A cardboard head tips back on a card flap, and a film strip already joins the two on the inside. Please design the strip that closes the corner on the outside, so that the inner one is not peeled off when the head is lifted.

Measure from the hinge line, the outer lower edge of the back wall. Behind it the flap runs on for 11.7 mm and is 192 mm wide. Above it the wall is 194 mm wide with rounded corners, and is covered in smooth grey tape.

The angle between flap and wall goes from 90° with the head standing to nearly closed with the head on its back. On lifting, the flap and its circuit pull with 0.74 N. The joint is worked by hand, indoors, many times a day during a fair. We need one a year.

The flap's tail sets the width. I give the strip 11 mm on the tail, which stops just short of its edge, and the same 11 mm up the wall. At 186 mm long it keeps clear of the wall's rounded corners.

The fold closes almost flat each time the head lies down, so I choose thin cloth tape, 0.15 mm, with a 0.25 mm bend. The weave takes repeated folding, and a thin strip leaves little between wall and tail.

If the whole lifting load came on this strip as peel, it would be 0.74 N over 186 mm, or 0.004 N/mm, so a narrow leaf is enough. The blank is cut flat and pressed into the corner by hand, and its own adhesive holds it. The shape is drawn with the head 45° open.

The model, in OpenSCAD:

```openscad
// Counter tape, drawn on end: x runs backward, y up and z along the hinge.
//
// The hinge line is at x = 3.3, y = 3.15; y = 0 is the flap's underside.

$fn = 96;

BOARD = 3;
TAPE = 0.3;
FLAP_TAIL = 12;  // behind the back wall, whose edge bears on it while the head is tipped
TIP = 45;  // degrees that the head is open, as drawn
FILM = TAPE / 2;  // thickness of the thin cloth tape
FILM_R = 0.25;  // bend of the tape, at mid-thickness
HINGE_Y = BOARD + TAPE;  // along the back wall's outer edge
HINGE_Z = BOARD + FILM;
HINGE_LONG = 186;
COUNTER_LEAF = FLAP_TAIL - 1;  // of the tape outside the hinge

// A point of the head, measured from the hinge, in depth and height.
function tipped(back, up) = [
    HINGE_Y + back * cos(TIP) + up * sin(TIP),
    HINGE_Z - back * sin(TIP) + up * cos(TIP)
];

function polar(r, a) = r * [cos(a), sin(a)];

// One face of the tape, a distance out from its middle:
// along the flap's tail to the hinge, and up the wall's outside.
function counter_line(out) =
    let (
        corner = [HINGE_Y + FILM / 2 * tan(TIP / 2), BOARD + FILM / 2],
        centre = corner + [FILM_R / tan(TIP / 2), FILM_R],
        steps = ceil($fn * (180 - TIP) / 360)
    )
    [
        corner + [COUNTER_LEAF, -out],
        for (i = [0 : steps])
            centre + polar(FILM_R + out, 270 - (180 - TIP) * i / steps),
        tipped(FILM / 2, COUNTER_LEAF) + polar(out, 90 + TIP)
    ];

function reversed(points) = [for (i = [len(points) - 1 : -1 : 0]) points[i]];

// The cut edge of the folded tape.
module section() {
    polygon(concat(counter_line(FILM / 2), reversed(counter_line(-FILM / 2))));
}

linear_extrude(height = HINGE_LONG)
    section();
```
